The main board of a laboratory autosampler has to slide out to the rear for service, together with the sockets' face plate; 1,500 are needed a year. Take the plate's outer face, the machine's floor and the middle as datum, x to the right seen from outside: the board is 124 x 100 mm with M3 holes at x ±57, 9 and 99 mm inward, its underside 8 mm above the floor, and its sockets open 2 mm inward of the face on a line 16.1 mm up, with a supply jack at x 42, USB type B at 18 and round ports for 12.4 mm plugs at -14 and -38. The window in the cover is 136 wide at the foot, 130 at the top and 38 high above the floor, M4 screws come up through the floor at x ±40, 54 mm inward, and users push and pull the plugs by hand.

One bent sheet can be both drawer and face plate, which fixes the sockets' openings to the board they belong to. I use 1.5 mm stainless 304, laser-cut with all holes and bent once.

The foot is 108 mm long and 128 wide, so the whole board lies over it. Four pressed-in standoffs hold the board, and their holes keep almost 4 mm from the bend. Two press nuts take the M4 screws from below; with those out, the drawer slides free.

The upright is 37 mm high and leaves a little over 1 mm each side at the top of the window, where it is narrowest. Its openings are 14 mm round for the ports, so the 12.4 mm plugs pass, 12 mm for the supply jack, and 14 by 13 for USB. Plug forces go through the board into the foot, close to the floor, so the upright needs no gussets.

CAD program (CadQuery, mm):

```python
"""Socket panel. Its long foot is a drawer: the main board stands on it, and slides out to the rear."""

import cadquery as cq

CLINCH_HOLE, STANDOFF_HOLE = 5.4, 4.2


def corners(x, y):
    return [(i * x, j * y) for j in (-1, 1) for i in (-1, 1)]


BASE_Z = 12
CHASSIS_T = 2
FLOOR_Z = BASE_Z + CHASSIS_T
BRACKET_T = 1.5
BOARD_T = 1.6
BOARD_Y = 255
BOARD_Z = BASE_Z + 10
BOARD_HOLES = corners(57, 45)
INLET_X = -42
USB_X = -18
PORT_XS = (14, 38)
SOCKET_AXIS = 6.5
PANEL_Y, PANEL, PANEL_HOLES = 309, dict(width=128, foot=108, height=37), [(-40, 54), (40, 54)]


def angle_section(width, foot, height, t=BRACKET_T):
    """A bent L, extruded along x: the upright stands on y = 0, the foot runs to +y."""
    return (
        cq.Workplane("YZ")
        .workplane(offset=-width / 2)
        .polyline([(0, 0), (foot, 0), (foot, t), (t, t), (t, height), (0, height)])
        .close()
        .extrude(width)
        .edges(cq.selectors.NearestToPointSelector((0, 0, 0)))
        .fillet(2 * t)
        .edges(cq.selectors.NearestToPointSelector((0, t, t)))
        .fillet(t)
    )


axis = BOARD_Z + BOARD_T + SOCKET_AXIS - FLOOR_Z

foot_holes = (
    cq.Workplane("XY")
    .pushPoints(PANEL_HOLES)
    .circle(CLINCH_HOLE / 2)
    .extrude(BRACKET_T)
    .pushPoints([(x, y + PANEL_Y - BOARD_Y) for x, y in BOARD_HOLES])
    .circle(STANDOFF_HOLE / 2)
    .extrude(BRACKET_T)
)
round_ports = (
    cq.Workplane("XZ")
    .pushPoints([(-x, axis) for x in PORT_XS])
    .circle(7)
    .extrude(-BRACKET_T)
    .pushPoints([(-INLET_X, axis)])
    .circle(6)
    .extrude(-BRACKET_T)
)
usb_port = (
    cq.Workplane("XZ")
    .center(-USB_X, axis)
    .rect(14, 13)
    .extrude(-BRACKET_T)
    .edges("|Y")
    .fillet(1.5)
)

result = angle_section(**PANEL).cut(foot_holes).cut(round_ports).cut(usb_port)
```
